About 3 kg of switchgear sits above the batteries in a beach winch cabinet, and this part carries it. Take x from the middle, y from the front posts' axes and z from the mounting face. Four 42.4 mm tubes stand at x = ±240, y = 0 and 420, with a wall at y = 420. Covered battery poles reach z = -18, and battery leads pass up in front, between the door and y = 15. Signal, motor and solar cables drop near the back, between x = -170 and 205, y = 367 and 405. The units are held by M4 screws from above, at x/y: -209/180, -209/300, 109/180, 109/300, 153/203, 211/203, 153/327, 211/327, -110/65, -110/103, 114/160, 152/160, -50/53, -6/53, 35/59, 55/59, 77/92, 185/92. The air is salty; 40 are made a year.

With battery poles only 18 mm below the mounting face, there is no depth for ribs underneath. The shelf is 2 mm sheet in 304, laser cut, with three rims folded up to 12 mm. They stiffen the front and both sides above the floor.

The front rim stands at y = 29, behind the battery leads. Two narrow tongues run on past it to the front posts, and cut-outs of 42.5 mm fit all four tubes, so the shelf is welded at each corner and along the back wall.

One slot of 402 × 50 mm takes all the falling cables. Its 12 mm corners suit a rubber edge trim. The eighteen fixings are 5.4 mm holes for self-clinching M4 nuts, pressed in from below. Every unit can then be changed with a key from above, with nobody holding a nut over live poles.

CAD program (CadQuery, mm):

```python
"""Shelf."""

from math import cos, radians, sin
import cadquery as cq

SIDES = (-1, 1)  # left and right
CLINCH = {4: (5.4, 7.9, 2), 6: (8.7, 11, 4)}  # self-clinching nuts: hole, diameter, height
POST_X = 240
POST_NOTCH = 42.5
MAST_Y = 420
FLANGE_X, FLANGE_Y = 215, (26, 394)
SHELF_T = 2
SHELF_X = 232
SHELF_FRONT = 29
CABLE_SLOT = (-190, 212, 359, 409, 12)
BATTERY_X = (-45, 133)
BATTERY_Y = 189
POLE_Y = 105
BOX_X = (-200, 100)
BOX_Y = (150, 330)
BOX_FEET = [(x, y) for x in (BOX_X[0] - 9, BOX_X[1] + 9) for y in (BOX_Y[0] + 30, BOX_Y[1] - 30)]
FRONT_GLANDS = {"plus": 45, "supply": -28, "coil": 12}
CHARGER_AT = (173, 265)
CHARGER_HOLES = [(-20, -62), (38, -62), (-20, 62), (38, 62)]
SWITCHGEAR_Y = BATTERY_Y - POLE_Y
FUSE_HOLES = [(0, -19), (0, 19)]
MAIN_FUSE_X = -110
CHARGE_FUSE_Y = 160
ISOLATOR_X = -28
ISOLATOR_HOLES = [(-22, -31), (22, -31)]
CONTACTOR_HOLES = [(-10, -25), (10, -25)]
INLET_AT = (131, 92)
INLET_HOLES = [(-54, 0), (54, 0)]


def window(u0, u1, v0, v1, r, t):
    """A cutter for a rounded rectangle, by its sides, through the sheet below z = 0."""
    return (
        cq.Workplane("XY")
        .center((u0 + u1) / 2, (v0 + v1) / 2)
        .rect(u1 - u0, v1 - v0)
        .extrude(-t)
        .edges("|Z")
        .fillet(r)
    )


def shifted(at, points):
    return [(at[0] + x, at[1] + y) for x, y in points]


def flange(plane, length, t, r, leg):
    """Folds sheet of thickness t upward, from an edge at the plane's origin with x pointing outward: a bend of inner radius r, then a straight leg."""
    s, c = sin(radians(45)), cos(radians(45))
    return (
        cq.Workplane(plane)
        .moveTo(0, 0)
        .threePointArc((r * s, r - r * c), (r, r))
        .lineTo(r, r + leg)
        .lineTo(r + t, r + leg)
        .lineTo(r + t, r)
        .threePointArc(((r + t) * s, r - (r + t) * c), (0, -t))
        .close()
        .extrude(length)
    )


CORNERS = [(s * POST_X, y) for y in (0, MAST_Y) for s in SIDES]
MAIN_FUSE_AT, CHARGE_FUSE_AT = (MAIN_FUSE_X, SWITCHGEAR_Y), (BATTERY_X[1], CHARGE_FUSE_Y)
ISOLATOR_AT, CONTACTOR_AT = (ISOLATOR_X, SWITCHGEAR_Y), (FRONT_GLANDS["plus"], SWITCHGEAR_Y)
SHELF_SCREWS = (BOX_FEET + shifted(CHARGER_AT, CHARGER_HOLES) + shifted(MAIN_FUSE_AT, FUSE_HOLES) + shifted(CHARGE_FUSE_AT, [(y, x) for x, y in FUSE_HOLES])
                + shifted(ISOLATOR_AT, ISOLATOR_HOLES) + shifted(CONTACTOR_AT, CONTACTOR_HOLES) + shifted(INLET_AT, INLET_HOLES))

fold = 2 * SHELF_T
x, y = SHELF_X - fold, SHELF_FRONT + fold
tab = FLANGE_X + 4

shelf = (
    cq.Workplane("XY")
    .polyline([(-x, 0), (-tab, 0), (-tab, y), (tab, y), (tab, 0), (x, 0), (x, MAST_Y), (-x, MAST_Y)])
    .close()
    .extrude(-SHELF_T)
    .pushPoints(CORNERS)
    .circle(POST_NOTCH / 2)
    .cutBlind(-SHELF_T)
    .pushPoints(SHELF_SCREWS)
    .circle(CLINCH[4][0] / 2)
    .cutBlind(-SHELF_T)
    .cut(window(*CABLE_SLOT, SHELF_T))
)

front_flange = flange(
    cq.Plane(origin=(FLANGE_X - 20, y, 0), xDir=(0, -1, 0), normal=(-1, 0, 0)),
    2 * (FLANGE_X - 20), SHELF_T, SHELF_T, 10,
)
side_flange = flange(
    cq.Plane(origin=(x, FLANGE_Y[1] - 6, 0), xDir=(1, 0, 0), normal=(0, -1, 0)),
    FLANGE_Y[1] - 6 - (y + 6), SHELF_T, SHELF_T, 10,
)

result = shelf.union(front_flange).union(side_flange).union(side_flange.mirror("YZ"))
```
